Between two wall returns, 518 mm apart, the back of an incubator's cabinet is open, and a cover flush with the returns' outer faces must keep hands from the hoses and mains leads inside. With heights from the cabinet's lower edge, an electronics panel is already in place and lies over that plane from 790 mm up, while a lower panel is fitted afterwards and lies over it up to 234 mm; they bring 4.2 mm tapping screws 234.5 mm either side of the centre line, at 800 and 181 mm. The cover, of which 1,000 a year are needed, also lets air through about 1,400 mm² centred at 250 mm, in openings no finger can pass, carries a guard behind them on two 2.9 mm screws 122 mm apart, takes a 25 mm snap-in plug 121.5 mm toward the cabinet's right at 501 mm, and is earthed; it bears no load but a push by hand.

The two panels can hold this cover, so it needs no screws of its own. It is 638 mm high. Its top tucks 17 mm behind the electronics panel: the fitter offers it up 20 mm low and lifts it. The lower panel then covers its bottom 65 mm and traps it. The panels' screws bite in 3.3 mm pilot holes.

With so little load, 1.2 mm DC01 steel is enough, sheared, punched, folded and powder coated. The long sides turn in 14 mm for stiffness; top and bottom stay flat, because the panels lie on them. A width of 516.4 mm leaves 0.8 mm at each return.

Air passes 52 holes of 6 mm in four staggered rows: 52 x 28.3 = 1,470 mm². The webs are 1.6 mm, wider than the sheet is thick, so they survive punching. The earth stud, M4 x 12 and not drawn here, is welded to the inner face before coating, 225 mm toward the cabinet's left at 304 mm. Its thread and flange are masked, so that the earth lead meets bare metal.

The part in build123d (millimetres):

```python
"""Rear cover, as it stands in the cabinet: z = 116 is the cabinet's lower edge, y = 625.5 the returns' outer faces, and x = 0 the centre line, with the cabinet's right toward +x."""

from itertools import pairwise
from build123d import *

SIDES = (-1, 1)
T, THIN = 1.5, 1.2  # 16 and 18 gauge sheet
PILOT = 3.3
HALF = 324
REAR = 625.5
RETURN = 65
BACK = REAR + T
PANEL_Z = 907
TAB_X, RAIL_TAB_X, RAIL_SCREW_Z, COVER_SCREW_X = 117.5, 286.5, (922.5, 938.5), 234.5
GRILLE_Z, GRILLE_PITCH, GRILLE_ROW, BAFFLE_X, BAFFLE_PITCH = 366, 7.6, 6.6, -3.5, 122
UP = (0, 0, 0)
AFT = (-90, 0, 180)
LEFT = (0, -90, 0)
RIGHT = (0, 90, 0)
STAND = (Align.CENTER, Align.CENTER, Align.MIN)


def at(x, y, z, turn=UP):
    return Location((x, y, z), turn)


def pair(x, y, z, turn=UP):
    return [at(-x, y, z, LEFT if turn == RIGHT else turn), at(x, y, z, turn)]


def along(places, z, turn=UP):
    return [place * at(0, 0, z, turn) for place in places]


RAIL_SCREWS = [place for z in RAIL_SCREW_Z for place in pair(RAIL_TAB_X, BACK, z, AFT)]
PANEL_SCREWS = pair(315, BACK, 946, AFT) + pair(TAB_X, BACK, 975, AFT) + pair(COVER_SCREW_X, BACK, 916, AFT) + RAIL_SCREWS
LOWER_SCREWS = pair(292, BACK, 340, AFT) + pair(292, BACK, 150, AFT) + pair(COVER_SCREW_X, BACK, 297, AFT)
BAFFLE_SCREWS = [at(BAFFLE_X + s * BAFFLE_PITCH / 2, REAR, GRILLE_Z + 1.5, AFT) for s in SIDES]
REAR_PLUG = at(121.5, REAR, 617, AFT)


def rod(d, z0, z1, places=(Location(),), mode=Mode.ADD):
    with Locations(*along(places, z0)):
        Cylinder(d / 2, z1 - z0, align=STAND, mode=mode)


def holes(places, d, reach=6):
    rod(d, -reach, reach, places, Mode.SUBTRACT)


def fold(axis, points, t, start, end, r=None):
    """Sheet with square bends, from start to end along axis. The points follow one face, with the metal on their left."""
    plane, way = {"x": (Plane.YZ, (1, 0, 0)), "y": (Plane.XZ, (0, 1, 0)), "z": (Plane.XY, (0, 0, 1))}[axis]
    face, r = [Vector(p) for p in points], r or t
    left = [Vector(a.Y - b.Y, b.X - a.X).normalized() * t for a, b in pairwise(face)]
    back = [p + a + b for p, a, b in zip(face, [Vector(), *left], [*left, Vector()])]
    with BuildSketch(plane) as section:
        Polygon(*face, *back[::-1], align=None)
        for p, q, (a, b) in zip(face[1:], back[1:], pairwise(left)):
            for corner, radius in zip((q, p) if a.cross(b).Z > 0 else (p, q), (r, r + t)):
                fillet(section.vertices().sort_by_distance(corner)[0], radius)
    extrude(Pos(Vector(way) * start) * section.sketch, end - start, dir=way)


x, y = HALF - RETURN - 0.8, REAR - 14
with BuildPart() as cover:
    fold("z", [(x, y), (x, REAR), (-x, REAR), (-x, y)], THIN, 285, PANEL_Z + 16)
    holes([at((k - 5.75 - row % 2 / 2) * GRILLE_PITCH, REAR, GRILLE_Z + (1.5 - row) * GRILLE_ROW, AFT) for row in range(4) for k in range(13)], 6)
    holes([REAR_PLUG], 25)
    holes(BAFFLE_SCREWS, 3.3)
    holes(PANEL_SCREWS + LOWER_SCREWS, PILOT)

result = cover.part
```
